Design the end cap over a robot joint's electronics. People work beside the arm, so it must keep out dust and stray fingers and have no sharp edges. 450 a year.

Datum: the tops of four hexagon posts, z = 0, on a 96 circle at 45 degrees to the joint's side port. They have M4 threads and are 7 across flats. The circuit board, 106 across, lies 9.6 mm below its posts' tops at its underside, and its wire loops rise to z = 2.9.

The housing's rim is cut on a slant of 8 degrees, rising towards the port. It crosses the axis at z = -14.6 and ends in a bead 119.4 across. A self-adhesive foam ring, 1.5 thick and 3 wide, lies on it and should be squeezed to 1 mm. The cap must come off from outside with one hexagon key.

ABS, injection moulded: 450 a year carry a small tool, and bosses and sunk screw seats come with the shot. The mould parts along the slanted rim, 0.5 mm above its face, so no split line crosses the visible side.

The outside tapers from 120 to 116, about 3 degrees, which releases it. The wall is 2.5 mm. The roof's inside lies at z = 5.4, which leaves 2.5 mm over the wire loops.

Four bosses stand on the posts, so the posts and not the foam set the cap's height. The rim stops 1 mm from the housing and squeezes the foam by a third. A small lip, 121.2 across, runs round the rim outside the bead.

M4 low-head screws, DIN 7984, sit in 7.7 sinks with 4.7 mm of plastic under their heads. The sinks are 3.7 deep: the head of an ordinary cap screw is 4 high and would stand 0.3 mm proud of the face, but these are 2.8 high and lie 0.9 mm below it. The top edge is rounded to R4. The lip's lower edge, which stands 0.9 mm proud of the bead, and those of the grooves and sinks are rounded to R0.5; left sharp, they would break the brief. The rounded lip is widest 0.5 mm above the rim's face, so the mould parts there, or the lip would catch in the cavity. The rim is flat out to 120.2 across, which covers the foam. The face has shallow grooves, 1 mm deep, with a plain band 29.2 wide across the middle; the roof is 3 mm thick there, so 2 mm remain under each groove.

The part in CadQuery (millimetres):

```python
"""Large cap. Here z = 0 lies on the side port's axis, 68.6 below the posts' tops; the port looks along x."""

import math
import cadquery as cq

rim, slant = 54, 8
cap_d, cap_top, cap_top_d, cap_edge, cap_wall = 120, 77, 116, 4, 2.5
ribs, plain_ribs, rib_pitch = 19, 5, 5.4
m = 4
posts, post_r, post_top = 4, 48, 68.6
BEAD_SHIFT = -0.4
LIP_PROUD, LIP_H, LIP_DRAFT = 1, 3, 14  # the lip round a cap's rim
CAP_GAP = 1
EDGE_R = 0.5  # rounds the lip's lower edge, and those of grooves and sinks
post_angle = 180 / posts
cap_seat = cap_top - m + 0.3  # for low-head screws, DIN 7984
CLEAR = 4.5
COUNTERBORE = 7.5


def polar(r, angle):
    return r * math.cos(math.radians(angle)), r * math.sin(math.radians(angle))


post_points = [polar(post_r, post_angle + 360 * k / posts) for k in range(posts)]


def cones(points, r_low, r_high, low, high):
    cone = cq.Solid.makeCone(r_low, r_high, high - low)
    return cq.Workplane(origin=(0, 0, low)).pushPoints(points).eachpoint(lambda loc: cone.moved(loc), True)


def rim_plane(lift=0):
    a = math.radians(slant)
    return cq.Plane((0, 0, rim + lift), (0, 1, 0), (-math.sin(a), 0, math.cos(a)))


def bead_place():
    """The middle of the bead on the housing's rim, where the cap's gasket lies."""
    return cq.Location(rim_plane()) * cq.Location((0, -BEAD_SHIFT, 0), (0, 0, 1), 90)


def cap_outside(inset=0):
    """The cap before its rim is cut on the slant; with inset, the room in it."""
    low = rim - cap_d / 2 * math.tan(math.radians(slant)) - 2
    high = cap_top - (inset + 0.5 if inset else 0)
    return (
        cones([(0, 0)], cap_d / 2 - inset, cap_top_d / 2 - inset, low, high)
        .faces(">Z").edges().fillet(cap_edge - inset)
    )


def cap_room():
    # bosses that stand on the posts
    bosses = cones(post_points, COUNTERBORE / 2 + 1, COUNTERBORE / 2 + 1.4, post_top, cap_top)
    return cap_outside(cap_wall).cut(bosses)


def cap_face():
    """The cap's outside with the lip at its rim, its ribbed face with a plain band across it, and the sinks for its screws."""
    lip_r = cap_d / 2 + LIP_PROUD
    lip = (
        cq.Workplane("XZ")
        .polyline([
            (lip_r, 0),
            (lip_r - LIP_H * math.tan(math.radians(LIP_DRAFT)), LIP_H),
            (cap_d / 2 - LIP_H, 2 * LIP_H),
            (0, 2 * LIP_H),
            (0, 0),
        ])
        .close()
        .revolve(360, (0, 0, 0), (0, 1, 0))
    )
    grooves = (
        cq.Sketch()
        .rarray(rib_pitch, 1, ribs, 1).rect(rib_pitch * 0.4, cap_d).reset()
        .rect(plain_ribs * rib_pitch, cap_d, mode="s")
        .circle(cap_top_d / 2 - cap_edge - 1.5, mode="i")
        .push(post_points).circle(COUNTERBORE / 2 + 2, mode="s").reset()
        .vertices().fillet(0.3)  # so that the rounding of their edges runs on round the corners
    )
    face = (
        cap_outside()
        .union(lip.val().moved(bead_place()))
        .cut(cq.Workplane(origin=(0, 0, cap_top)).placeSketch(grooves).extrude(-1))
    )
    for d, low, high in ((CLEAR, post_top, cap_seat), (COUNTERBORE + 0.2, cap_seat, cap_top)):
        face = face.cut(cones(post_points, d / 2, d / 2 + 0.1, low, high))
    edges = [edge for wire in face.faces(">Z").val().innerWires() for edge in wire.Edges()]
    return face.newObject(edges).fillet(EDGE_R)  # grooves and sinks


above_rim = cq.Workplane(rim_plane(CAP_GAP)).rect(2 * cap_d, 2 * cap_d).extrude(cap_d)

result = (
    cap_face()
    .cut(cap_room())
    .intersect(above_rim)
    .edges().sort(lambda e: e.Length())[-1].fillet(EDGE_R)  # the lip's lower edge is the longest
)
```
